Design the rear cover of a robot's elbow joint, over its drive board. Technicians remove it for service, and it meets knocks, dust and weld spatter (IP54).

Datum: the plane of three post ends, on the joint's axis, z outward.
- Posts: M4 threads on an 86 mm circle at 60, 180 and 300°. They take M4 × 8 cap screws, whose heads must not stand out.
- The housing's rim is 120 mm across and slants by 12°. It crosses the axis at z = −38 and is highest at 0°.
- A foam seal on the rim needs a gap of 1.4 mm along the axis.
- The board is 100 mm across, its top at z = −13.4. Wires loop up to z = 5 near the middle.
- No electrical function; the cover should insulate.
- 1,000 a year.

A thousand a year justifies a mould, and the cover should insulate and survive knocks, so I choose PC-ABS at a 2.5 mm wall. Weld spatter can set plain PC-ABS alight, so the grade must be flame-retardant, UL 94 V-0 at 1.5 mm or less, which covers the thinnest wall. Hot drops will still pit the surface.

The shape is a dome drawn straight off along the axis, with 2° of draft on its sides. Its lower edge is cut at 12°, 1.4 mm above the rim, so it follows the foam all round. There it swells to the rim's 120 mm in a roll 7 mm high. The roll is cored from inside, since a solid one would sink.

The top's inside lies at z = 6.5, just over the wires, and its outside at z = 9.

Three wells sink the screw heads. Their floors rest on the posts and are 2.5 mm thick, so the posts set the gap at the foam and the screws cannot crush it. An M4 × 8 then reaches 5.5 mm into its post. The wells' own walls are thinner, about 1.9 mm, and taper by 1°.

The part in CadQuery (millimetres):

```python
"""Elbow cap. The brief's datum, the plane of the post ends, lies at z = 89 here."""

import math
import cadquery as cq

CLEAR = {2: 2.4, 2.5: 2.9, 3: 3.4, 4: 4.5, 5: 5.5, 6: 6.6, 8: 9, 10: 11}
HEAD = {2: 3.8, 2.5: 4.5, 3: 5.5, 4: 7, 5: 8.5, 6: 10, 8: 13, 10: 16}


def polar(radius, angle):
    return radius * math.cos(math.radians(angle)), radius * math.sin(math.radians(angle))


NOTCH_CIRCLE = 86
CARRIER = 8
POST = 4
CAP_WALL = 2.5

RIM_SLANT = 12
BEAD = 1
GASKET_GAP = 1.4
CAP_DRAFT = 2
CROWN, SKIRT = 2.5, 7  # the cap's raised top, and the height of the roll at its rim

# z runs along the axis toward the cap, x toward the side face; the origin is where the two axes cross.
D = 118
RIM = 51
TOP = 98
DECK = 26  # seat of the rear carrier
POST_CIRCLE = NOTCH_CIRCLE
POST_ANGLES = (60, 180, 300)
POST_LENGTH = 55

WELL = DECK + CARRIER + POST_LENGTH
POST_SPOTS = [polar(POST_CIRCLE / 2, a) for a in POST_ANGLES]


def cap_plane(height=0):
    slant = math.radians(RIM_SLANT)
    return cq.Plane(
        origin=(0, 0, RIM + GASKET_GAP + height),
        xDir=(math.cos(slant), 0, math.sin(slant)),
        normal=(-math.sin(slant), 0, math.cos(slant)),
    )


def turned(profile):
    """The solid that a profile of (radius, z) corners gives about z."""
    return cq.Workplane("XZ").polyline(profile).close().revolve(360, (0, 0), (0, 1))


def slanted_circle(radius, height):
    """What the slanted rim cuts from a cylinder."""
    return cq.Workplane(cap_plane(height)).ellipse(radius / math.cos(math.radians(RIM_SLANT)), radius).val()


def cap_roll(radius, steps):
    wires = [slanted_circle(radius - inset, height) for height, inset in steps]
    return cq.Workplane(obj=cq.Solid.makeLoft(wires, True))


def cap_dome(wall):
    low = RIM - D / 2 * math.tan(math.radians(RIM_SLANT)) - 2
    r, top, round_off = D / 2 - wall, TOP - wall, round(D / 24)
    edge = r - (top - CROWN - low) * math.tan(math.radians(CAP_DRAFT))
    crown = edge + 0.6 * wall - round_off - 0.5
    return (
        turned([(0, low), (r, low), (edge, top - CROWN), (crown, top - CROWN), (crown - CROWN, top), (0, top)])
        .edges(cq.selectors.RadiusNthSelector(0)).fillet(4 - wall)
        .edges(cq.selectors.RadiusNthSelector(-2)).fillet(round_off - wall)
    )


def cap_wells(wall):
    """The three screw wells; with the wall, the bosses round them."""
    r, floor = HEAD[POST] / 2 + 0.5 + 0.75 * wall, WELL + CAP_WALL - wall
    well = (
        turned([(0, floor), (r, floor), (r + (TOP + 1 - floor) * math.tan(math.radians(1)), TOP + 1), (0, TOP + 1)])
        .edges(cq.selectors.RadiusNthSelector(0)).fillet(0.45 + wall / 3)
    )
    return cq.Workplane("XY").pushPoints(POST_SPOTS).eachpoint(lambda loc: well.val().moved(loc))


def cap_skin():
    below = cq.Workplane(cap_plane()).circle(D).extrude(-D)
    roll = cap_roll(D / 2 + BEAD, ((0, 0), (SKIRT - 3, 0.2), (SKIRT - 1.5, 0.6), (SKIRT - 0.5, 1.4), (SKIRT, 3)))
    screws = (
        cq.Workplane("XY", origin=(0, 0, WELL))
        .pushPoints(POST_SPOTS)
        .circle(CLEAR[POST] / 2)
        .extrude(TOP - WELL)
    )
    return cap_dome(0).cut(below).union(roll).cut(cap_wells(0)).cut(screws)


def cap_room():
    # the roll is cored, so that it doesn't sink
    core = cap_roll(D / 2 + BEAD - CAP_WALL, ((-1, 0.5), (SKIRT - 3, 0.7), (SKIRT - 1, 3.5)))
    return cap_dome(CAP_WALL).union(core).cut(cap_wells(CAP_WALL))


result = cap_skin().cut(cap_room())
```
